A latch hook on a folding platform needs something to catch. Design that pin.

It stands on a 2.5 mm steel plate with a 5.2 mm hole. The hook is 2 mm sheet, with a slot made for a 7 mm round pin. Its near face runs about 2.5 mm in front of the plate, tilted 4° to it. As the leg frame opens, the pin pushes the hook aside along a ramp, and the hook then snaps over it. The hook must not slip off over the pin's end.

Behind the plate, the wall of an aluminium tube lies flat against it, with a 9 mm clearance hole round the axis. The hook pulls across the pin with up to 1,750 N. Paint dust and water are usual. Make 40,000 a year.

The hook slides on this pin at every opening, so the 7 mm shoulder is round and plain. It is 6 mm long: the hook occupies roughly 2.5 to 4.5 mm from the plate, which leaves about 1.5 mm for tilt and play. A 10 mm head then keeps the hook from slipping off.

A 5 mm tail passes through the plate and is riveted over to 7.5 mm across and 1.3 mm high. That fits inside the tube's 9 mm hole, so the tube still lies flat. The shoulder seats on the front of the plate and helps the tail against tipping. Shear in the tail is 1,750 / 19.6 mm² = 89 MPa. Tipping weighs more. The hook pulls about 3.5 mm in front of the plate, which makes 1,750 × 3.5 = 6,100 N·mm. The tail alone would bend at 6,100 / 12.3 mm³ = 500 MPa, too much for C10C, so the shoulder must be riveted down tight. Its pressed half then bears about 2 mm from the axis, and the tail pulls with 6,100 / 2 = 3,050 N, or 156 MPa. With the shear that makes √(156² + 3 × 89²) = 219 MPa, and cold-worked C10C yields at about 300 MPa.

I have it cold headed from C10C, which is soft enough to rivet, and zinc plated. There are no undercuts, so it needs no turning.

The part in OpenSCAD (millimetres):

```openscad
// Catch stud, drawn as riveted to its plate. It is headed with a straight tail, 5.5 mm long.

$fn = 96;

PLATE_T = 2.5;
STUD_HEAD = 10;
STUD_SHOULDER = 7;
STUD_LENGTH = 6;
STUD_TAIL = 5;
STUD_UPSET = 7.5;
PIN_HEAD_H = 2;
UPSET_H = 1.3;

eps = 0.01;

// Points of a quarter arc about c, from angle a on; a single point if r is 0.
function quarter(c, r, a) =
    r == 0 ? [c]
    : let (n = $fn / 4)
      [for (i = [0:n]) c + r * [cos(a + 90 * i / n), sin(a + 90 * i / n)]];

// Disc on z = 0 with filleted bottom and top edges.
module rounded_disc(d, h, bottom = 0, top = 0) {
    rotate_extrude()
        polygon(concat(
            [[0, 0]],
            quarter([d / 2 - bottom, bottom], bottom, -90),
            quarter([d / 2 - top, h - top], top, 0),
            [[0, h]]
        ));
}

// Head and shoulder of a shoulder rivet, which stands on z = 0.
module shoulder_rivet(head, shoulder, length) {
    translate([0, 0, length])
        rounded_disc(head, PIN_HEAD_H, bottom = 0.3, top = 1);
    cylinder(d = shoulder, h = length + eps);
}

end = -PLATE_T - UPSET_H;

module tail() {
    translate([0, 0, -PLATE_T - eps])
        cylinder(d = STUD_TAIL, h = PLATE_T + 2 * eps);
}

module upset() {
    translate([0, 0, end])
        rounded_disc(STUD_UPSET, UPSET_H, bottom = 0.8);
}

union() {
    shoulder_rivet(STUD_HEAD, STUD_SHOULDER, STUD_LENGTH);
    tail();
    upset();
}
```
